Design the body of a robot finger's linear drive; we need 1,600 a year. Datum: the screw's axis, and the top of the 3 mm bracket that closes the rod end.

- Motor, 12 mm across, 11.2 mm behind the screw: face 40.2 mm down, 4 mm pilot, two M1.6 holes 8.2 mm apart, lead leaving backward at the rod end.
- Two 12 mm gears, 42 to 45 mm down. A cap closes the foot at 46 mm.
- Thrust bearing, 10 × 4 mm, lower face 41.6 mm down; above it a 4.8 mm bush, 2 mm long.
- Nut, 7.95 mm, stopping 35.4 mm down. The rod's key is 3.1 mm wide and reaches 6.2 mm forward.
- Frame: face 3.5 mm in front of the axis, with a channel 14.1 mm wide and 7.0 mm in front. Access is from behind only. The nearest drive is 20.9 mm away at the top and leans in to 18.2 mm at the foot.

The rod pulls 415 N, and 830 N in misuse.

Two long parallel bores have to stay in line with a bearing seat, so I mill the body from solid 6061 and ream it.

The channel sets the width at 14 mm. A 12.1 mm motor bore leaves 0.95 mm beside the motor, and 11.2 − 6.05 − 4.0 = 1.15 mm stands between the bores. The edges round the motor have a 6 mm radius.

The bearing sits in a 10.05 mm seat, 4 mm deep. The 2.2 mm floor above it holds the bush and stops the nut. At 830 N its shear is 830 / (π × 8 × 2.2) = 15 MPa. A small notch beside the seat lets the bearing be pried out.

A 3.2 mm slot through the front guides the key, and a notch at the rod end lets the lead out. Bracket and cap each get four threads, M2 and M1.6.

Three lugs, 2.5 mm thick, rest on the frame's face and take M2 screws from behind: two on one flank, one on the other.

The model, in FreeCAD:

```python
"""Cylinder housing."""

import FreeCAD as App
import Part
from FreeCAD import Vector

LEAD_IN = 0.3
SLIP = 0.05
PITCH = {1.6: 0.35, 2: 0.4, 2.5: 0.45, 3: 0.5, 4: 0.7}
CLEAR = {1.6: 1.8, 2: 2.2, 2.5: 2.9, 3: 3.4}
SUNK_D = {1.6: 3.2}
MODULE = 0.4
TEETH = 28
CENTRES = MODULE * TEETH
CYL_W, CYL_END = 14.0, 6.9
MOTOR_CORNER_R, LUGGED_R = 6.0, 2.0  # the edges round the motor; those beside a finger's lugs are cut with a corner rounder
CYL_DEPTH = CENTRES + 2 * CYL_END
HEAD_T = 3.0
BORE_FLOOR, MOTOR_FACE, HOUSING_FOOT = -35.4, -40.2, -46.0
MOTOR_BORE = 12.1
MOTOR_PILOT = 4.0
MOTOR_SCREWS = [(x, CENTRES) for x in (-4.1, 4.1)]
GEAR_TOP = -42.0
GEAR_GAP = 0.4
GEAR_ROOM = 12.3
THRUST = (5.0, 10.0, 4.0)
SCREW_BUSH_D = 4.8
TOP_SEAT = GEAR_TOP + GEAR_GAP
PRY_NOTCH_D = 3.0  # between the upper bearing's seat and the motor's bore
HEAD_SCREWS = [(x, y) for x in (-5.0, 5.0) for y in (-4.2, 4.2)]
CAP_SCREWS = [(x, y) for x in (-5.2, 5.2) for y in (-5.1, CENTRES / 2)]
MOUNT_SCREWS, LUG_R, LUG_Y = [(-9.0, -16.0), (9.0, -16.0), (-9.0, -40.0)], 2.0, (-3.5, -1.0)
HEAD_TAP = 5.8
CAP_TAP = 4.0
LEAD_NOTCH_W, LEAD_NOTCH_H = 5.0, 2.5
NUT_BORE = 8.0
NUT_FLANGE = 3.4
KEY_SLOT = 3.2

UP, DOWN = Vector(0, 0, 1), Vector(0, 0, -1)


def turn(points, at, along):
    """Revolves a half section (r, z) about the axis that starts at a point and runs along a direction."""
    corners = [Vector(r, 0, z) for r, z in points]
    section = Part.Face(Part.makePolygon(corners + corners[:1]))
    solid = section.revolve(Vector(0, 0, 0), Vector(0, 0, 1), 360)
    solid.Placement = App.Placement(Vector(*at), App.Rotation(Vector(0, 0, 1), along))
    return solid


def bore(at, along, d, depth):
    return Part.makeCylinder(d / 2, depth, Vector(*at), along)


def seat(at, along, d, depth):
    """A flat-bottomed bore with a lead-in at its mouth."""
    return turn([(0, 0), (d / 2 + LEAD_IN, 0), (d / 2, LEAD_IN), (d / 2, depth), (0, depth)], at, along)


def tap_drill(thread, depth):
    """Diameter and depth of the hole under a blind thread."""
    return thread - PITCH[thread], depth + 1.6 * PITCH[thread]


def tapped(at, along, thread, depth):
    d, drilled = tap_drill(thread, depth)
    return turn([(0, 0), (thread / 2, 0), (thread / 2, depth), (d / 2, depth), (d / 2, drilled), (0, drilled + 0.3 * d)], at, along)


def sunk_hole(at, along, thread, depth):
    head, shank = SUNK_D[thread] / 2, CLEAR[thread] / 2
    return turn([(0, 0), (head, 0), (shank, head - shank), (shank, depth), (0, depth)], at, along)


def tongue(root, end, radius, y0, y1):
    """A bar from y0 to y1, square at its root (x, z) and rounded about its end (x, z)."""
    root, end = Vector(root[0], y0, root[1]), Vector(end[0], y0, end[1])
    along = (end - root).normalize()
    side = along.cross(Vector(0, 1, 0)) * radius
    wire = Part.Wire([
        Part.LineSegment(root - side, root + side).toShape(),
        Part.LineSegment(root + side, end + side).toShape(),
        Part.Arc(end + side, end + along * radius, end - side).toShape(),
        Part.LineSegment(end - side, root - side).toShape(),
    ])
    return Part.Face(wire).extrude(Vector(0, y1 - y0, 0))


def upright_edges(shape, y):
    return [e for e in shape.Edges if e.BoundBox.ZLength > 1 and abs(e.CenterOfMass.y - y) < 0.01]


def bare_housing(front):
    housing = Part.makeBox(CYL_W, CYL_DEPTH, -HEAD_T - HOUSING_FOOT, Vector(-CYL_W / 2, -CYL_END, HOUSING_FOOT))
    housing = housing.makeFillet(front, upright_edges(housing, -CYL_END))
    housing = housing.makeFillet(MOTOR_CORNER_R, upright_edges(housing, CENTRES + CYL_END))

    cuts = []
    for y, d, floor in ((0, NUT_BORE, BORE_FLOOR), (CENTRES, MOTOR_BORE, MOTOR_FACE)):
        cuts.append(seat((0, y, -HEAD_T), DOWN, d, -HEAD_T - floor))
        cuts.append(bore((0, y, TOP_SEAT), DOWN, GEAR_ROOM, 10))
    cuts.append(seat((0, 0, TOP_SEAT), UP, THRUST[1] + SLIP, THRUST[2]))
    cuts.append(bore((0, THRUST[1] / 2, TOP_SEAT), UP, PRY_NOTCH_D, THRUST[2]))
    cuts.append(bore((0, 0, TOP_SEAT), UP, SCREW_BUSH_D, 10))
    cuts.append(bore((0, CENTRES, TOP_SEAT), UP, MOTOR_PILOT, 10))
    for x, y in MOTOR_SCREWS:
        cuts.append(sunk_hole((x, y, TOP_SEAT), UP, 1.6, MOTOR_FACE - TOP_SEAT))
    # the slot that keys the rod, and the notch for the motor's lead
    cuts.append(tongue((0, 0), (0, BORE_FLOOR + NUT_FLANGE), KEY_SLOT / 2, -CYL_END, -NUT_BORE / 2 + 0.5))
    cuts.append(Part.makeBox(LEAD_NOTCH_W, CYL_DEPTH - CENTRES, HEAD_T + LEAD_NOTCH_H,
                             Vector(-LEAD_NOTCH_W / 2, CENTRES, -HEAD_T - LEAD_NOTCH_H)))
    for x, y in HEAD_SCREWS:
        cuts.append(tapped((x, y, -HEAD_T), DOWN, 2, HEAD_TAP))
    for x, y in CAP_SCREWS:
        cuts.append(tapped((x, y, HOUSING_FOOT), UP, 1.6, CAP_TAP))
    for tool in cuts:
        housing = housing.cut(tool)
    return housing


housing = bare_housing(front=LUGGED_R)
for x, z in MOUNT_SCREWS:
    root = CYL_W / 2 if x > 0 else -CYL_W / 2
    lug = tongue((root, z), (x, z), LUG_R, *LUG_Y)
    hole = bore((x, LUG_Y[0], z), Vector(0, 1, 0), CLEAR[2], LUG_Y[1] - LUG_Y[0])
    housing = housing.fuse(lug.cut(hole))

result = housing.removeSplitter()
Part.show(result)
```
